A warehouse robot's battery slides out sideways through an opening in its skirt, and this door closes it. Heights are from the chassis plate's top, lengths from the pack's middle, depths from the pack's end. The opening runs from -35.5 to +45 mm. It is 38 mm high as far as +13, then falls to 30.5 at its end. The skirt's outside stands 33 mm out at the foot, leans out by 1 degree, has a 5 mm bottom edge, and beyond the pack's middle curves in at 121 mm radius. Two M4 screws come up through the 3 mm plate at -13 and +23, 10 mm out from the pack's end. A plug leaves the pack at +5, from 10 mm up. The door must keep the 1 kg pack in at 2 g, or 20 N. Volume: 2,000 a year.

The door should look like part of the skirt and also hold the pack. I make it an angle of 2.5 mm ABS: a wall that follows the skirt's curve, lean and bottom edge, and a floor that lies on the chassis plate. A gap of 0.3 mm runs round it.

Two bosses on the floor, 10.5 mm across and 6 high, take heat-set M4 inserts for the screws from below. Threads cut in ABS would wear out with battery changes.

Two ribs, 1.5 mm thick at the foot, run from the wall to within 0.5 mm of the pack's end and stop it with 10 N each. They stand 9 mm high, so they end below the plug. At 2 mm they would have 80% of the wall's thickness, which is likely to leave sink marks on its outside, where the door should match the skirt. At 1.5 mm they have 60%, the usual limit for ABS.

Injection moulding suits a curved piece with bosses and ribs at 2,000 a year. Wall and ribs have draft and nothing is undercut, so the mould needs no slide.

CAD program (CadQuery, mm):

```python
"""Battery door. Flush with the skirt; its two ribs keep the battery in its bay

Drawn in the robot's axes: the chassis plate's top is at z = 11, the pack's middle at x = 75 and its end at y = 125.
"""

import math
import cadquery as cq

SIDES = (-1, 1)
DRAFT = 1
SLOPE = math.tan(math.radians(DRAFT))


def grid(x, y, pitch_x, pitch_y):
    """Corners of a rectangle about x, y; two points if one pitch is nil."""
    return sorted({(x + i * pitch_x / 2, y + j * pitch_y / 2) for i in SIDES for j in SIDES})


BODY_R, BODY_W, BODY_BLEND = 210, 326, 125
WALL = 2.5
RIB_T = 1.5  # 60% of the wall, against sink marks on its outside
SKIRT_TOP = 80
SKIRT_INSET = 3.7
SKIRT_EDGE_R = 5
HATCH_FROM, HATCH_TO, HATCH_TOP, HATCH_GAP = 39.5, 120, 49, 0.3  # the battery's way out
HATCH_KNEE, HATCH_LOW = 88, 41.5  # its top falls toward one end, as does the lower edge of the robot's cover, so that door and pack pass under that
DOOR_BOSSES, DOOR_RIBS, DOOR_RIB_H = grid(80, 135, 36, 0), (73, 87), 9
INSERT_D, INSERT_L, INSERT_BOSS_D = 5, 6, 10.5  # seat of an M4 heat-set insert
GROUND = 8
CHASSIS_T = 3
DECK = GROUND + CHASSIS_T
BATTERY_L = 250
BAY_END = BATTERY_L / 2 + 0.5


def downward(z):
    return cq.Plane(origin=(0, 0, z), xDir=(1, 0, 0), normal=(0, 0, -1))


def body_plan(inset):
    """The body's sides and their blends from above, closed by plain ends clear of the door."""
    blend_x = math.sqrt((BODY_R - BODY_BLEND) ** 2 - (BODY_W / 2 - BODY_BLEND) ** 2)
    radius = BODY_BLEND - inset
    return cq.Sketch().rect(2 * (blend_x + radius), BODY_W - 2 * inset).vertices().fillet(radius)


def skirt_body(inset):
    """The skirt as a solid, or the room inside it."""
    return (
        cq.Workplane(downward(SKIRT_TOP))
        .placeSketch(body_plan(SKIRT_INSET + inset))
        .extrude(SKIRT_TOP - DECK - inset, taper=DRAFT)
        .faces("<Z")
        .edges()
        .fillet(SKIRT_EDGE_R - inset)
    )


def hatch(gap):
    """The battery's way through the skirt, or the outline of its door"""
    left, right, top, lean = HATCH_FROM + gap, HATCH_TO - gap, HATCH_TOP - gap, SLOPE * (HATCH_TOP - GROUND)
    outline = (
        cq.Sketch()
        .polygon([
            (left, GROUND),
            (right, GROUND),
            (right - lean, HATCH_LOW - gap),
            (HATCH_KNEE, top),
            (left + lean, top),
            (left, GROUND),
        ])
        .vertices("not <Y")
        .fillet(3 - gap)
    )
    return cq.Workplane("XZ", origin=(0, BAY_END, 0)).placeSketch(outline).extrude(BAY_END - BODY_W / 2)


deck = cq.Workplane("XY", origin=(0, 0, DECK))

ribs = (
    deck.pushPoints([(x, (BAY_END + BODY_W / 2) / 2) for x in DOOR_RIBS])
    .rect(RIB_T, BODY_W / 2 - BAY_END)
    .extrude(DOOR_RIB_H, taper=DRAFT)
    .intersect(skirt_body(WALL / 2))
)
bosses = deck.pushPoints(DOOR_BOSSES).circle(INSERT_BOSS_D / 2).extrude(INSERT_L, taper=DRAFT)
holes = deck.pushPoints(DOOR_BOSSES).circle(INSERT_D / 2).extrude(INSERT_L)

door = (
    skirt_body(0)
    .cut(skirt_body(WALL))
    .union(ribs)
    .union(bosses)
    .intersect(hatch(HATCH_GAP))
    .cut(holes)
)

result = door
```
